- Stands behind a robot's base and carries two things: the lower holder of a conduit, and the coupling where welding current, gas and air are plugged in.
- Datum: front end of a level steel plate 165 mm long, on which the post stands. Sizes are to the rear and up from the plate's top.
- Conduit holder: two M6 screws at (191, 153) and (223, 153).
- Supply coupling, 1.3 kg: two M6 screws at (185, 57) and (235, 57).
- Below the plate's top, a connector cover draws out to the rear for service. Nothing may hang down into its way.
- The conduit pulls with up to 200 N, also sideways.
- Indoors, among spatter; 400 a year.

All four screws lie behind the end of the plate, so the post must reach back 255 mm while standing on 165. A flat upright sheet does this well, since the weight acts in its own plane. Its lower edge stays level with the plate's top, and the connector cover passes beneath.

The sideways pull decides the thickness. It reaches the welds through the strips above and below the window, which bend and twist, so I take 8 mm mild steel. Half the thickness would see four times the bending stress and sway with every turn of the robot.

The front is only 23 mm high, enough for welds along the whole plate. From there the outline steps up 28 mm, then climbs in a slope to the tall rear part, 173 mm high. The window lies in the slope and leaves a strut 12 mm wide above it.

S235 is laser-cut, drilled 6.6 mm for the screws and tumbled, then welded and painted.

The model, in build123d:

```python
"""Conduit post, drawn flat: x runs to the rear (the robot's y) and y runs up (the robot's z). The front end of the plate's top lies at (215, 193)."""

import functools
import math
from typing import NamedTuple
from build123d import *

RIGHT = (1, 0, 0)
LEFT = (-1, 0, 0)
BACK = (0, 1, 0)
UP = (0, 0, 1)
CUT = Mode.SUBTRACT


def facing(way, point=(0, 0, 0)):
    """The place at a point whose z looks that way."""
    return Plane(point, x_dir=BACK if abs(Vector(way).X) > 0.9 else RIGHT, z_dir=way).location


def grid(us, vs):
    return [(u, v) for u in us for v in vs]


def spot(way, level, u, v):
    """A point at a level on the axis of that way; u and v are the other two of x, y, z."""
    return Vector(level, u, v) if way[0] else Vector(u, level, v) if way[1] else Vector(u, v, level)


class Screws(NamedTuple):
    """A set of screws: the tapped face lies at level on the link, and the heads bear a grip further along way."""
    d: int
    length: int
    grip: float
    link: Location
    way: tuple
    level: float
    points: list

    def places(self, lift=0.0, seen_from=Location()):
        return [seen_from.inverse() * self.link * facing(self.way, spot(self.way, self.level, *p)) * Pos(0, 0, lift) for p in self.points]


CLEARANCE = {3: 3.4, 4: 4.5, 5: 5.5, 6: 6.6, 8: 9, 10: 11, 12: 13.5, 16: 17.5}
MOUNT_HEIGHT = 1030
FOOT = Pos(0, 0, MOUNT_HEIGHT)
BOX_TOP = 185
CONDUIT_X = 85
HOLDER_REACH = 62
HOLDER_PITCH = 32
CONDUIT_ENDS = [(32, 572), (422, 346)]  # y, z of the holders on the frame and on the base
CONDUIT_POST = [(215, BOX_TOP + 8), (470, BOX_TOP + 8, 4), (470, 366, 4), (374, 366, 4), (374, 280, 6), (314, 244, 6), (314, 216, 4), (215, 216, 4)]
CONDUIT_POST_WINDOW = [(326, 218, 4), (372, 218, 4), (372, 265, 4), (326, 237, 4)]
HOLDER_SCREWS = [Screws(6, 20, 8, FOOT, way, CONDUIT_X + way[0] * HOLDER_REACH, grid((y - HOLDER_PITCH / 2, y + HOLDER_PITCH / 2), (z,))) for way, (y, z) in zip((LEFT, RIGHT), CONDUIT_ENDS)]
COUPLING_SCREWS = Screws(6, 20, 8, FOOT, RIGHT, CONDUIT_X + HOLDER_REACH, grid((400, 450), (250,)))


def outline(corners, place=lambda u, v: Vector(u, v)):
    """A face inside corners that are rounded by their radii."""
    turns = []
    for before, corner, after in zip(corners[-1:] + corners[:-1], corners, corners[1:] + corners[:1]):
        here, radius = place(*corner[:2]), sum(corner[2:])
        a, b = (place(*before[:2]) - here).normalized(), (place(*after[:2]) - here).normalized()
        half = math.acos(max(-1, a.dot(b))) / 2
        run = radius / math.tan(half)
        turns.append([here + a * run, here + (a + b).normalized() * (radius / math.sin(half) - radius), here + b * run] if radius else [here])
    edges = []
    for turn, following in zip(turns, turns[1:] + turns[:1]):
        edges += [Edge.make_three_point_arc(*turn)] if len(turn) > 1 else []
        edges.append(Edge.make_line(turn[-1], following[0]))
    return Face(Wire(edges))


def sketch(corners, way=UP, level=0.0):
    return outline(corners, functools.partial(spot, way, level))


def inset(corners, by):
    """The same outline, moved inward."""
    points = [Vector(*c[:2]) for c in corners]
    sense = math.copysign(1, sum(a.cross(b).Z for a, b in zip(points, points[1:] + points[:1])))
    moved = []
    for before, here, after, corner in zip(points[-1:] + points[:-1], points, points[1:] + points[:1], corners):
        a, b = (here - before).normalized(), (after - here).normalized()
        point = here + Vector(-(a + b).Y, (a + b).X) * (sense * by / (1 + a.dot(b)))
        radius = sum(corner[2:])
        moved.append((point.X, point.Y, radius and max(radius - by * math.copysign(1, a.cross(b).Z * sense), 1)))
    return moved


def pad(corners, way, start, end, draft=0.0, edge=0.0, mode=Mode.ADD):
    """Extrudes an outline between two levels; draft narrows it toward the end, whose edge may be rounded."""
    with BuildPart(mode=Mode.PRIVATE) as feature:
        if draft:
            loft([sketch(corners, way, start), sketch(inset(corners, abs(end - start) * math.tan(math.radians(draft))), way, end)], ruled=True)
        else:
            extrude(sketch(corners, way, start), abs(end - start), dir=spot(way, end - start, 0, 0).normalized())
        if edge:
            fillet(feature.faces().sort_by(Axis((0, 0, 0), spot(way, end - start, 0, 0)))[-1].edges(), edge)
    return add(feature.part, mode=mode)


def plate(corners, thickness, holes=()):
    """A flat piece with sets of holes (diameter, points)."""
    with BuildPart() as piece:
        with BuildSketch():
            add(sketch(corners))
            for d, points in holes:
                with Locations(*points):
                    Circle(d / 2, mode=CUT)
        extrude(amount=thickness, dir=UP)
    return piece.part


with BuildPart() as post:
    add(plate(CONDUIT_POST, HOLDER_SCREWS[1].grip, [(CLEARANCE[6], HOLDER_SCREWS[1].points + COUPLING_SCREWS.points)]))
    pad(CONDUIT_POST_WINDOW, UP, 0, HOLDER_SCREWS[1].grip, mode=CUT)

result = post.part
```
